The patient stands on this part in his own shoe, and a sprung ankle beside the foot lifts it at each step. Origin: below the ankle's upright, at x 0; x outward, y back.

- Upright: foot face 44 mm wide, from x -26 to 11, 10 mm above the floor. It has M6 threads at (3, ±13) and (-19, 0).
- A 2 mm rubber tread is glued underneath.
- Foot's centreline: x -82. Shoes up to 300 long may overhang at the toe.
- Three load buttons, 20 x 3, press on the tread at (-82, 17), (-120, -140) and (-44, -140). Their wires run to a 7 mm socket at (-9.5, 0).
- A heel cup of 56 mm outside radius, about (-82, 17), and strap lugs at x -131.7 and -28.8, y -62, stand on top. The cup takes three 2.9 mm thread-forming screws, 52 mm from its centre at 56, 100 and 142 degrees from x toward y. Each lug has two M3 threads, 6 mm before and behind its middle.
- Loads: 90 kg on a flat floor; 70 N m about x when the ankle meets its stop.
- It swings at the leg's end, so keep it light. 100 a year.

Upright, tread and floor leave 8 mm, so this is an 8 mm plate, milled from 7075 on both sides. It is 279 long and 120 wide, with a 44 mm tab out to the upright.

The ankle's stop twists that tab. With a wire groove along it, 70 N m gives about 90 MPa of shear, well inside 7075's strength. The corner in front of the tab is blended with a 20 mm radius, the one behind with 5.5, and the plate beside the tab stays solid.

Elsewhere a flat floor backs it up, so eleven pockets from below leave a skin of 2.8 mm, and two slots, 16 wide, go right through. At the heel a shallow recess on top thins the skin to 2.2 mm, and a groove thins it to 1.6 over one pocket's corner. 90 kg on that recess, 68 across, is 0.24 MPa, and bends a 24 mm span of 1.6 mm skin to under 30 MPa.

When the ankle meets its stop, the heel can lift and leave the load on the toe's tip, at y -206. The plate then bends across its slots and pockets. With the patient's 90 kg on the ball of his foot, 79 mm behind the tip, the whole 70 N m crosses them: at y -80, on a section modulus of 500 mm³, it gives about 140 MPa, which 7075 also bears.

The load buttons sit in seats 2.7 deep. They stand out by 0.3 mm, so they press into the tread before the plate does. Their wires lie in grooves of the same depth. All screws enter from below with sunk heads, so nothing touches the floor.

The model, in FreeCAD:

```python
"""Left foot plate."""

import math
import FreeCAD as App
import Part
from FreeCAD import Vector

CLEAR = {2.5: 2.9, 2.9: 3.2, 3: 3.4, 4: 4.5, 5: 5.5, 6: 6.6, 8: 8.4}
UPRIGHT_W = 44
UPRIGHT_Z = -26
FLARE_Z = 11
DUCT_Z = -9.5
SOLE_SOCKET = (7, 12, 3)
TREAD_T, SOLE_T = 2, 8
SOLE_TOP = TREAD_T + SOLE_T
UPRIGHT_SCREWS = [(3, -13), (3, 13), (-19, 0)]
FOOT_X, HEEL_Y, HEEL_R = -82, 17, 56
SOLE_OUTLINE = [(FOOT_X, HEEL_Y, HEEL_R), (FOOT_X, -120, 60), (FOOT_X, -160, 46), (FOOT_X, -120, 60)]
SOLE_SLOTS, SLOT_W = [((-108, -60), (-102, -122)), ((-62, -54), (-65, -122))], 16
TOE_GROOVES = [[(-110, -149), (-89, -149), (-92, -181)], [(-79, -149), (-59, -149), (-64, -181)]]
SOLE_HOLES, SOLE_NOTCH, HEEL_PAD_D = [(-128, 14), (-128, -8)], (56, -47), 68
TAB_BLENDS = (20, 5.5)  # in front of the upright's tab, where the ankle's stop bends the plate, and behind it
HEEL_GROOVE, HEEL_GROOVE_DEPTH = (45, 6, 25, 58), 1.2  # radius, width and angles about the heel
SENSORS = [(FOOT_X, HEEL_Y), (-120, -140), (-44, -140)]
SENSOR_D = 20
SENSOR_SEAT = 2.7
SOLE_SKIN, SOLE_POCKETS = 2.8, [((32, 26), (-100, 43)), ((32, 24), (-64, 42)), ((24, 38), (-108, 7)), ((36, 28), (-114, -30)), ((14, 80), (-84, -86)),
                                ((16, 50), (-126, -100)), ((12, 48), (-32, -100)), ((24, 22), (-110, -166)), ((14, 30), (-78, -170)), ((14, 22), (-49, -166)), ((44, 12), (FOOT_X, -193))]  # open below, and closed by the tread
HEEL_WALL = 6
HEEL_SCREWS = (56, 100, 142)
INSTEP_Y = -62
INSTEP_T = 3
LUG = (6, 20)
INSTEP_PATH = [14, (20, 18), 24, (35, 144), 24]
LADDER_T = 2.5
RATCHET_BASE = 5


def polar(r, angle, at=(0, 0)):
    return at[0] + r * math.cos(math.radians(angle)), at[1] + r * math.sin(math.radians(angle))


def corners(size, at=(0, 0)):
    return [(at[0] + i * size[0] / 2, at[1] + j * size[1] / 2) for i, j in ((-1, -1), (1, -1), (1, 1), (-1, 1))]


def arc(a, b, c):
    return Part.Arc(Vector(*a, 0), Vector(*b, 0), Vector(*c, 0)).toShape()


def outline(circles):
    """The face round a row of circles."""
    normals = [math.degrees(math.atan2(b[1] - a[1], b[0] - a[0]) - math.acos((a[2] - b[2]) / math.dist(a[:2], b[:2])))
               for a, b in zip(circles, circles[1:] + circles[:1])]
    edges = []
    for k, (x, y, r) in enumerate(circles):
        come, go, following = normals[k - 1], normals[k], circles[(k + 1) % len(circles)]
        sweep = (go - come) % 360
        edges.append(arc(*(polar(r, come + sweep * f, (x, y)) for f in (0, 0.5, 1))))
        edges.append(Part.LineSegment(Vector(*polar(r, go, (x, y)), 0), Vector(*polar(following[2], go, following), 0)).toShape())
    return Part.Face(Part.Wire(edges))


def rect(size, at, r):
    return outline([(*p, r) for p in corners((size[0] - 2 * r, size[1] - 2 * r), at)])


def slot(a, b, width):
    return outline([(*a, width / 2), (*b, width / 2)])


def arc_slot(r, width, a0, a1):
    mid, half = (a0 + a1) / 2, width / 2
    return Part.Face(Part.Wire([arc(polar(r + half, a0), polar(r + half, mid), polar(r + half, a1)),
                                arc(polar(r + half, a1), polar(half, a1 + 90, polar(r, a1)), polar(r - half, a1)),
                                arc(polar(r - half, a1), polar(r - half, mid), polar(r - half, a0)),
                                arc(polar(r - half, a0), polar(half, a0 - 90, polar(r, a0)), polar(r + half, a0))]))


def pad(face, z0, z1):
    """Extrudes a face between two levels."""
    return face.translated(Vector(0, 0, z0)).extrude(Vector(0, 0, z1 - z0))


def pocket(shape, faces, z0, z1):
    return shape.cut([pad(f, z0, z1) for f in faces]).removeSplitter()


def holes(shape, points, d, z0, z1):
    return shape.cut([Part.makeCylinder(d / 2, z1 - z0, Vector(*p, z0)) for p in points]).removeSplitter()


def funnel(shape, points, d, face, depth):
    """A 90 degree countersink or lead-in, d across at the level face."""
    return shape.cut([Part.makeCone(d / 2, d / 2 - depth, depth, Vector(*p, face)) for p in points]).removeSplitter()


def countersunk(shape, points, m, face, depth):
    """For ISO 10642 screws."""
    shape = holes(shape, points, CLEAR[m], face, face + depth)
    return funnel(shape, points, 2.24 * m, face, (2.24 * m - CLEAR[m]) / 2)


def stations(path, t):
    """Where each part of a band begins. A band starts along X with its thickness toward Y; a part is a length or (inside radius, angle to the left)."""
    spots = [App.Placement()]
    for part in path:
        if isinstance(part, tuple):
            centre = part[0] + t if part[1] > 0 else -part[0]
            turn = App.Placement(Vector(0, centre, 0), App.Rotation(Vector(0, 0, 1), part[1]))
            spots.append(spots[-1] * turn * App.Placement(Vector(0, -centre, 0), App.Rotation()))
        else:
            spots.append(spots[-1] * App.Placement(Vector(part, 0, 0), App.Rotation()))
    return spots


def sole():
    notches = [slot((FOOT_X + k * SOLE_NOTCH[0], SOLE_NOTCH[1]), (FOOT_X + k * 70, SOLE_NOTCH[1]), 6) for k in (-1, 1)]
    tab = rect((60, UPRIGHT_W), (FLARE_Z - 30, 0), 6)
    body = pad(outline(SOLE_OUTLINE), TREAD_T, SOLE_TOP).fuse(pad(tab, TREAD_T, SOLE_TOP)).removeSplitter()
    body = pocket(body, notches, TREAD_T, SOLE_TOP)
    for k, r in zip((-1, 1), TAB_BLENDS):
        corner = Vector(UPRIGHT_Z, k * UPRIGHT_W / 2, (TREAD_T + SOLE_TOP) / 2)
        body = body.makeFillet(r, [min(body.Edges, key=lambda e: e.CenterOfMass.distanceToPoint(corner))])
    return body


HEEL_POINTS = [polar(HEEL_R - HEEL_WALL / 2 - 1, a, (FOOT_X, HEEL_Y)) for a in HEEL_SCREWS]
INSTEP_MID = FOOT_X - 2
INSTEP_X = INSTEP_MID - stations(INSTEP_PATH[:3] + [(INSTEP_PATH[3][0], INSTEP_PATH[3][1] / 2)], INSTEP_T)[-1].Base.y
LADDER_LIFT = RATCHET_BASE + LADDER_T
LUG_XS = (INSTEP_X - LUG[0] / 2, 2 * INSTEP_MID - INSTEP_X + LADDER_LIFT + LUG[0] / 2)
LUG_SCREWS = [(x, INSTEP_Y + k * 6) for x in LUG_XS for k in (-1, 1)]
TO_HEEL = [(DUCT_Z, 0), (-12, 13), (-50, HEEL_Y)]
TO_TOES = TO_HEEL + [(-44, -30), (-44, -118)]
SOLE_WIRES = [TO_HEEL + [SENSORS[0]], TO_TOES + [(-60, -136), (-80, -140), SENSORS[1]], TO_TOES + [SENSORS[2]]]


def grooves(lines, width):
    return [slot(a, b, width) for a, b in dict.fromkeys(run for line in lines for run in zip(line, line[1:]))]


def make_left_foot_plate():
    plate = sole()
    plate = pocket(plate, [slot(a, b, SLOT_W) for a, b in SOLE_SLOTS], TREAD_T, SOLE_TOP)
    plate = holes(plate, SOLE_HOLES, 8, TREAD_T, SOLE_TOP)
    plate = holes(plate, [TO_HEEL[0]], 4, TREAD_T, SOLE_TOP)
    plate = holes(plate, [TO_HEEL[0]], SOLE_SOCKET[0] + 0.1, SOLE_TOP - SOLE_SOCKET[2], SOLE_TOP)
    plate = pocket(plate, grooves(TOE_GROOVES, 6), SOLE_TOP - 2.5, SOLE_TOP)
    plate = holes(plate, [(FOOT_X, HEEL_Y)], HEEL_PAD_D, SOLE_TOP - 0.6, SOLE_TOP)
    plate = pocket(plate, [arc_slot(*HEEL_GROOVE).translated(Vector(FOOT_X, HEEL_Y, 0))], SOLE_TOP - HEEL_GROOVE_DEPTH, SOLE_TOP)
    plate = holes(plate, SENSORS, SENSOR_D + 0.5, TREAD_T, TREAD_T + SENSOR_SEAT)
    plate = pocket(plate, grooves(SOLE_WIRES, 5), TREAD_T, TREAD_T + SENSOR_SEAT)
    plate = pocket(plate, [rect(size, at, 5.5) for size, at in SOLE_POCKETS], TREAD_T, SOLE_TOP - SOLE_SKIN)
    plate = countersunk(plate, UPRIGHT_SCREWS, 6, TREAD_T, SOLE_T)
    plate = countersunk(plate, LUG_SCREWS, 3, TREAD_T, SOLE_T)
    plate = holes(plate, HEEL_POINTS, CLEAR[2.9], TREAD_T, SOLE_TOP)
    plate = holes(plate, HEEL_POINTS, 6, TREAD_T, TREAD_T + 3)
    return plate


result = make_left_foot_plate()
Part.show(result)
```
